When an arc bursts the gas tank of a breaker panel, hot gas fills a chamber below the tank, and this upright wall must keep it out of the cable room in front. From the panel's centre line, the wall's front plane and the frame's underside, it stands between side walls at ±208 mm, a floor 2 mm up and the tank 505 mm up; the side walls' flanges reach in to ±180 mm along floor and tank. M8 bolts come through the side walls from outside, 22 mm behind the front plane at 55, 257 and 458 mm up, and a 15 × 10 mm slot for a panel bolt, 34 mm behind and 95 mm up, must stay free. A 280 g heater hangs on the front by M4 screws at −168 and −32 mm, 380 mm up; the room is damp, and 600 are needed a year.

Gas finds any gap, so the wall has to fill its opening closely and still go in between folded frames. Its middle, 358 mm wide, passes between the side walls' flanges and ends 0.3 mm from floor and tank. Those flanges are 2 mm thick, with their faces at 2 and 503 mm, so the outer parts run from 2.3 to 502.7 mm as far out as ±203 mm, just short of the wall's own bends. If they stopped at 4.5 and 500.5 mm, as the bends do, each corner would have a gap 2.5 mm high and 29 mm long through which arc gas could blow into the cable room. Heat-resistant sealant, put on when the wall is fitted, closes the holes of some 5 × 2.5 mm left at the bends.

The wall is 415 mm wide, 1 mm less than the space between the side walls. Powder coating of some 0.07 mm on each of the four faces that meet would make a 416 mm wall about 0.3 mm too wide to go in. At 415 mm it has some 0.7 mm to spare, and the bolts then draw the side walls against it.

It is 2 mm DC01 sheet with a 40 mm flange folded back along each side. The bolts come from outside, so the flanges carry the threads. Bare sheet would give M8 only 2 / 1.25 = 1.6 turns; drawn collars make the thread 4 mm long, or 3.2 turns. The sheet is therefore punched on a turret, which cuts the outline and also draws and taps the collars, before it is folded.

A notch 14 mm high in each flange keeps the panel bolt's slot free. The light heater needs only M4 threads in the plain sheet. Powder coating protects the wall from condensation.

CAD program (OpenSCAD, mm):

```openscad
// Feeder partition.

$fn = 96;
eps = 0.01;

SHEET = 2;  // enclosure
POST = 30;

width = 420;
tank_floor = 505;  // underside of the tank
partition = 322;  // back of the cable room

JOINT_SLOT = [356, 95];
PARTITION_BOLTS = [for (z = [55, 257, 458]) [344, z]];
HEATER_AT = [-100, 380];
HEATER_SCREWS = [[-68, 0], [68, 0]];

CORNER = 2 * SHEET + 0.5;
FLANGE = 40;

half = width / 2 - SHEET - 0.5;  // leaves room for paint
plate_half = width / 2 - POST - 1;
flat_half = half - 2 * SHEET - 0.5;  // just short of the bends
collars = [for (p = PARTITION_BOLTS) p - [partition, 0]];

// U-shaped area with its two lower corners rounded
module trough(half, bottom, top, r) {
    hull() {
        for (s = [-1, 1])
            translate([s * (half - r), bottom + r]) circle(r);
        translate([-half, top - 1]) square([2 * half, 1]);
    }
}

// Section of bent sheet
module strip() {
    difference() {
        trough(half, 0, FLANGE, 2 * SHEET);
        trough(half - SHEET, SHEET, FLANGE + 1, SHEET);
    }
}

// Cylinder along x; at is its [y, z]
module disc_x(d, at, start, end) {
    translate([start, at[0], at[1]])
        rotate([0, 90, 0]) cylinder(d = d, h = end - start);
}

difference() {
    union() {
        translate([0, 0, CORNER])
            linear_extrude(tank_floor - 2 * CORNER) strip();

        // keeps arc gas out of the cable room
        translate([-plate_half, 0, SHEET + 0.3])
            cube([2 * plate_half, SHEET, tank_floor - SHEET - 0.6]);

        // outer parts, close to the side walls' flanges; sealant closes the holes at the bends
        translate([-flat_half, 0, SHEET + 0.3])
            cube([2 * flat_half, SHEET, tank_floor - 2 * SHEET - 0.6]);

        for (at = collars) {
            disc_x(8 + SHEET, at, -half + SHEET / 2, -half + SHEET + 2);
            disc_x(8 + SHEET, at, half - SHEET - 2, half - SHEET / 2);
        }
    }

    for (screw = HEATER_SCREWS)
        translate([HEATER_AT[0] + screw[0], -eps, HEATER_AT[1] + screw[1]])
            rotate([-90, 0, 0]) cylinder(d = 4, h = SHEET + 2 * eps);

    for (at = collars)
        disc_x(8, at, -half - 1, half + 1);

    translate([0, 6 - partition + JOINT_SLOT[0], JOINT_SLOT[1]])
        cube([2 * half + 2, 30, 14], center = true);
}
```
